A small floor-cleaning robot drives on two wheels, each with a rigid plastic hub that needs a gripping tread. 100,000 treads a year.

- Hub: 55 mm across at mid-width and 16 mm wide, tapering by 1.5° towards both faces.
- Twelve keys, evenly spaced round the middle of the hub, stand 1.2 mm proud. Each is 4 mm long round the rim and 3 mm wide.
- Rolling radius: 32.5 mm, which sets speed and ground clearance.
- At least 1 mm must stay free beside each face of the hub.
- Load: 14 N on the floor; 0.1 N m in steady driving, 0.4 N m at peak.
- It runs on tile, wood and short carpet, climbs 12 mm sills, and must not hum or shake on hard floors.
- The maker has no two-shot press, but can lay a finished hub in a mould.

Grip calls for a soft material and edges that bite on a sill; quiet running calls for a tread without gaps. I mould TPE directly over the hub, so nothing has to be stretched on or glued.

The keys carry the torque even if the bond fails. At peak 0.4 N m / 28.1 mm = 14 N bears on 12 x 1.2 x 3 = 43 mm², or 0.33 MPa.

A closed band, 30.3 mm in radius, leaves 1.6 mm of rubber over the keys. On it stand two rows of 18 lugs, 2.2 mm high and 6.6 mm wide, each row covering half the width. The rows are staggered by half a pitch. At the tread that is 5.7 mm, less than a lug's width, so one row always touches before the other lets go, and the wheel rolls at a constant radius. The band and lugs end flush with the hub's faces.

CAD program (build123d, mm):

```python
"""Tyre."""

from functools import cache
from build123d import *

WALL = 2.5
DRAFT = 0.6  # degrees
CORNER = 1  # radius of inside corners between walls
FAR = 200  # beyond every outline
SIDES = (-1, 1)  # left, right
TRACK, WHEEL_R, WHEEL_W, HUB_R, TREAD_R, LUGS = 230, 32.5, 16, 27.5, 30.3, 18
ARM_X = 89
BEARING_Z = 16
AXLE_END = 31
AXLE_D = 6
AXLE_HEX = 5.2
WHEEL_Z = TRACK / 2 - ARM_X


def rect(x0, x1, y0, y1, radius=0):
    with BuildSketch() as sketch:
        with Locations(((x0 + x1) / 2, (y0 + y1) / 2)):
            Rectangle(abs(x1 - x0), abs(y1 - y0))
        if radius:
            fillet(sketch.vertices(), radius)
    return sketch.sketch


def patch(width, length, at=(0, 0), radius=0):
    return rect(at[0] - width / 2, at[0] + width / 2, at[1] - length / 2, at[1] + length / 2, radius)


def dots(diameter, *spots):
    with BuildSketch() as sketch:
        with Locations(*(spots or [(0, 0)])):
            Circle(diameter / 2)
    return sketch.sketch


def band(r0, r1, centre=(0, 0)):
    return dots(2 * r1, centre) - dots(2 * r0, centre)


def across_flats(size, sides=6):
    with BuildSketch() as sketch:
        RegularPolygon(size / 2, sides, major_radius=False)
    return sketch.sketch


def drafted(sketch, z0, z1, draft=DRAFT, on=Plane.XY):
    """The sketch extruded from z0 to z1, narrowing on the way."""
    solids = [Solid.extrude(face, (0, 0, z1 - z0)) for face in sketch.faces()]
    if draft:
        walls = [[face for face in solid.faces() if abs(face.normal_at().Z) < 0.5] for solid in solids]
        solids = [solid.draft(faces, Plane.XY, draft if z1 > z0 else -draft) for solid, faces in zip(solids, walls)]
    return on.offset(z0) * Part(Compound(solids).wrapped)


def pad(sketch, z0, z1, draft=DRAFT, on=Plane.XY):
    add(drafted(sketch, z0, z1, draft, on))


def cut(sketch, z0, z1, draft=DRAFT, on=Plane.XY):
    add(drafted(sketch, z0, z1, draft, on), mode=Mode.SUBTRACT)


def rounded(room, mouth, radius=CORNER):
    """The room with all its corners rounded, but for those at the level of its mouth."""
    return room.solid().fillet(radius, [edge for edge in room.edges() if abs(edge.center().Z - mouth) > 0.01])


def pocket(sketch, mouth, floor, draft=DRAFT, radius=CORNER, on=Plane.XY):
    add(on * rounded(drafted(sketch, mouth, floor, draft), mouth, radius), mode=Mode.SUBTRACT)


@cache
def make_wheel_hub():
    half, seat = WHEEL_W / 2, AXLE_END + 0.1 - WHEEL_Z
    nose = BEARING_Z + 5 - WHEEL_Z
    with BuildPart() as hub:
        for way in SIDES:
            pad(dots(2 * HUB_R), 0, way * half, 1.5)
            pocket(dots(2 * (HUB_R - WALL)), way * half, way * WALL / 2, 1.5, WALL / 2)
        with PolarLocations(HUB_R, 12):  # keys for the tyre
            pad(patch(2.4, 4), -1.5, 1.5, 0)
        with PolarLocations(HUB_R / 2 + 1.5, 6):
            pad(patch(HUB_R - 5.5, 1.6), WALL / 2, seat, 1)
        pad(dots(11), 0, seat + 1.6, 1.5)
        pad(dots(11), 0, nose + 1, 1.5)
        pad(dots(8.2), nose + 1, nose, 0)
        cut(dots(AXLE_D + 0.15), nose, nose + 1.1, 0)
        cut(across_flats(AXLE_HEX + 0.2), nose, seat, 0.55)
        cut(dots(2.8), seat, half, 0)
    return hub.part


step = 360 / LUGS
lug = band(TREAD_R - 0.5, WHEEL_R) & rect(0, FAR, -3.3, 3.3)
with BuildPart() as tyre:
    pad(band(HUB_R - 0.5, TREAD_R), -WHEEL_W / 2, WHEEL_W / 2, 0)
    for way in SIDES:  # two staggered rows
        with PolarLocations(0, LUGS, start_angle=step / 2 * (way > 0)):
            pad(lug, 0, way * WHEEL_W / 2, 0)
    add(make_wheel_hub(), mode=Mode.SUBTRACT)

result = tyre.part
```
